- Everything that a survey drone carries hangs from this piece, which floats on four rubber isolators.
- Datum: x and y from the craft's axis, nose toward -y; z = 0 on its top.
- Isolators at x = ±105, y = ±95. Each has a bush above with a 14 mm spigot, 8 mm long, which may not stand out below. A 24 mm ring presses from below, and a stop rim 34 mm across meets the underside.
- Camera mount: a 50 x 42 mm face centred at y = 48 underneath, with four M4 threads at 38 x 30 mm.
- Recorder underneath: M4 threads at x = ±76, y = 108 and x = ±62, y = 162.
- Loads at 3 g: 353 N in all, of which 90 N from the camera acts at y = -100.
- Room: legs stand beyond x = ±103 between y = -33 and 33. A cover lies 5.7 mm above.
- Sag lets the camera swing, so it must be stiff and light.
- 40 a year.

The camera's 90 N acts 148 mm ahead of its seat, so the plate must resist 13 N m without much sag. I take 8 mm 6061 plate. It fills the bush's spigot length and is about four times as stiff in bending as 5 mm, since (8/5)³ = 4.1.

A full plate would be heavy, so I cut it to a skeleton: a 7 mm rim, a solid seat for the camera mount, and four spokes from the seat toward the isolators. The front pair are 14 mm wide. The rear pair are 28 mm wide and also run to the recorder screws at y = 108. Window corners are rounded by 4 mm.

Each isolator has a 34 mm eye with a 14 mm hole, so the whole stop rim finds metal. The recorder screws get 16 mm bosses. Between the legs the plate is 192 mm wide, 7 mm clear on each side. The 4.5 mm screw holes are too small for our cutting beam in this thickness, so they are drilled.

The model, in build123d:

```python
"""Payload carrier. Here z = 0 is its underside, and its top, the brief's datum, is z = 8."""

from build123d import *

CLEAR = {2.5: 2.9, 3: 3.4, 4: 4.5}  # ISO 273 medium
PLATE_CORNER = 6
CARRIER_T = 8
CARRIER_OUTLINE = ((66, -146), (96, -96), (96, 96), (70, 172))
CARRIER_RIM, CARRIER_EYE, CARRIER_BOSS, CARRIER_CORNER = 7, 34, 16, 4
CARRIER_SPOKES = (((14, 36), (96, -96), 14), ((14, 56), (82, 106), 28))  # from, to, width
HANGER = (105, 95)
BUSH_WAIST = 14
RECORDER_SCREWS = tuple((side * x, y) for x, y in ((76, 108), (62, 162)) for side in (1, -1))
POST_Y = 48
POST_HEAD = (50, 42, 6)
POST_HEAD_SCREWS = (38, 30)


def corners(x, y):
    return [(x, y), (-x, y), (-x, -y), (x, -y)]


def carrier_outline():
    return [*CARRIER_OUTLINE, *((-x, y) for x, y in reversed(CARRIER_OUTLINE))]


def carrier_windows():
    """What lies between the rim, the camera mount's seat, the four spokes, the eyes and the bosses."""
    with BuildSketch() as windows:
        Polygon(*carrier_outline(), align=None)
        offset(amount=-CARRIER_RIM, kind=Kind.INTERSECTION)
        with Locations((0, POST_Y)):
            Rectangle(POST_HEAD[0] + CARRIER_RIM, POST_HEAD[1] + CARRIER_RIM, mode=Mode.SUBTRACT)
        for (x0, y0), (x1, y1), wide in CARRIER_SPOKES:
            for side in (1, -1):
                SlotCenterPoint((side * (x0 + x1) / 2, (y0 + y1) / 2), (side * x1, y1), wide, mode=Mode.SUBTRACT)
        with Locations(*corners(*HANGER)):
            Circle(CARRIER_EYE / 2, mode=Mode.SUBTRACT)
        with Locations(*RECORDER_SCREWS):
            Circle(CARRIER_BOSS / 2, mode=Mode.SUBTRACT)
        offset(amount=-CARRIER_CORNER)
        offset(amount=CARRIER_CORNER)
    return windows.sketch


POST_HEAD_SCREWS_AT = [(x, POST_Y + y) for x, y in corners(POST_HEAD_SCREWS[0] / 2, POST_HEAD_SCREWS[1] / 2)]

with BuildPart() as plate:
    with BuildSketch() as plan:
        Polygon(*carrier_outline(), align=None)
        with Locations(*corners(*HANGER)):
            Circle(CARRIER_EYE / 2)
        fillet([v for v in plan.vertices() if abs(v.X) < HANGER[0]], PLATE_CORNER)
        add(carrier_windows(), mode=Mode.SUBTRACT)
        with Locations(*corners(*HANGER)):
            Circle(BUSH_WAIST / 2, mode=Mode.SUBTRACT)
        with Locations(*RECORDER_SCREWS, *POST_HEAD_SCREWS_AT):
            Circle(CLEAR[4] / 2, mode=Mode.SUBTRACT)
    extrude(amount=CARRIER_T)

result = plate.part
```
